The moving stem of a vacuum interrupter slides 20 mm up and down through a thin steel bellows. Sideways play would tilt its contact, and any twist would tear the bellows. Your part guides the stem and keeps it from turning.

It is carried by a steel ring under the interrupter, 70 mm outside, 46 in the bore and 8 thick. Four M4 threads go through the ring, at the corners of a 41 mm square; the stem's flat faces one side of that square. Take the ring's underside as datum. On the ring lies a 2 mm lid with a bore of Ø46.4, and above that the bellows leaves a bore of Ø48. Below, a copper link rises to 21 mm from the datum when the contacts close.

The copper stem is Ø36, with a flat 16.5 mm from its axis. With the contacts open, the flat reaches 54 mm above the datum.

The stem may get as hot as 115 °C, an estimate still to be tested. The place can't be greased once the pole is assembled. 1200 a year.

A long plastic bush with a keyed bore does both jobs and needs no grease; how its glass wears the copper is to be tested. Glass-filled PPS stands 200 °C, well above the stem's 115. At this volume it is turned from rod and the bore milled, without a mould.

The bore is Ø36.2, with a flat 0.15 mm off the stem's own, and it is 46 mm long. The stem can therefore tilt by only 0.2 / 46, or 0.25°. The corners beside the flat are rounded to R3, which a Ø5 cutter can mill from both ends. R5.5 would be too much: with the stem centred, the sharp edges of its flat would overlap such corners by 0.01 mm, and scrape the plastic. R3 clears the edges by 0.06 mm. The stem has 0.1 mm of play to each side, so it can still lean on these edges; they must be rounded smooth before it goes in.

A spigot of Ø45.9 × 10 mm centres the guide in the ring. Above it the outside drops to Ø44, 2 mm clear of the bellows. The top ends at 40 mm, so the stem's flat always reaches past it.

The flange is Ø70 like the ring, and 6 mm thick. Four M4 screws hold it from below, and their heads stay clear of the link.

The model, in build123d:

```python
"""Stem guide. Its flat keeps the moving stem from twisting the bellows. Its resin bears 200 C and does not burn on; the stem may reach 115."""

from build123d import *

stem_d = 36
stem_flat = 16.5
guide_ring_d = 70
guide_seat = 46
guide_flange = 6
guide_screws = [(x, y) for x in (-20.5, 20.5) for y in (-20.5, 20.5)]
X, Y, Z = Vector(1, 0, 0), Vector(0, 1, 0), Vector(0, 0, 1)


def across(axis, at):
    return {"X": Plane.YZ.offset(at), "Y": Plane.XZ.offset(-at), "Z": Plane.XY.offset(at)}[axis]


def pad(sketch, axis, start, end, mode=Mode.ADD, draft=0):
    way = {"X": X, "Y": Y, "Z": Z}[axis] * (1 if end > start else -1)
    faces = [face if face.normal_at().dot(way) > 0 else -face for face in (across(axis, start) * sketch).faces()]
    extrude(faces, amount=abs(end - start), dir=way, taper=draft, mode=mode)


def cut(sketch, axis, start=-2000, end=2000, draft=0):
    pad(sketch, axis, start, end, Mode.SUBTRACT, draft)


def turn(*corners, mode=Mode.ADD):
    """Revolves an outline of (radius, z) corners about Z."""
    revolve(Plane.XZ * outline(*corners), Axis.Z, mode=mode)


def discs(d, *spots):
    with BuildSketch(mode=Mode.PRIVATE) as sketch:
        with Locations(*(spots or [(0, 0)])):
            Circle(d / 2)
    return sketch.sketch


def outline(*corners):
    """A polygon; a third number rounds that corner."""
    face = Face(Wire.make_polygon([c[:2] for c in corners]))
    for u, v, r in (c for c in corners if len(c) == 3):
        face = face.fillet_2d(r, [face.vertices().sort_by_distance((u, v, 0))[0]])
    return Sketch([face if face.normal_at().Z > 0 else -face])


with BuildPart() as part:
    turn((0, -guide_flange), (guide_ring_d / 2, -guide_flange), (guide_ring_d / 2, 0), (guide_seat / 2 - 0.05, 0),
         (guide_seat / 2 - 0.05, 10), (22, 12), (22, 40), (0, 40))
    with BuildSketch(Plane.XY.offset(-guide_flange)) as bore:
        Circle(stem_d / 2 + 0.1)
        split(bisect_by=Plane.YZ.offset(stem_flat + 0.15), keep=Keep.BOTTOM)
        fillet(bore.vertices().group_by(Axis.X)[-1], 3)  # clears the edges of the stem's flat
    extrude(amount=guide_flange + 40, mode=Mode.SUBTRACT)
    cut(discs(4.5, *guide_screws), "Z")

result = part.part
```
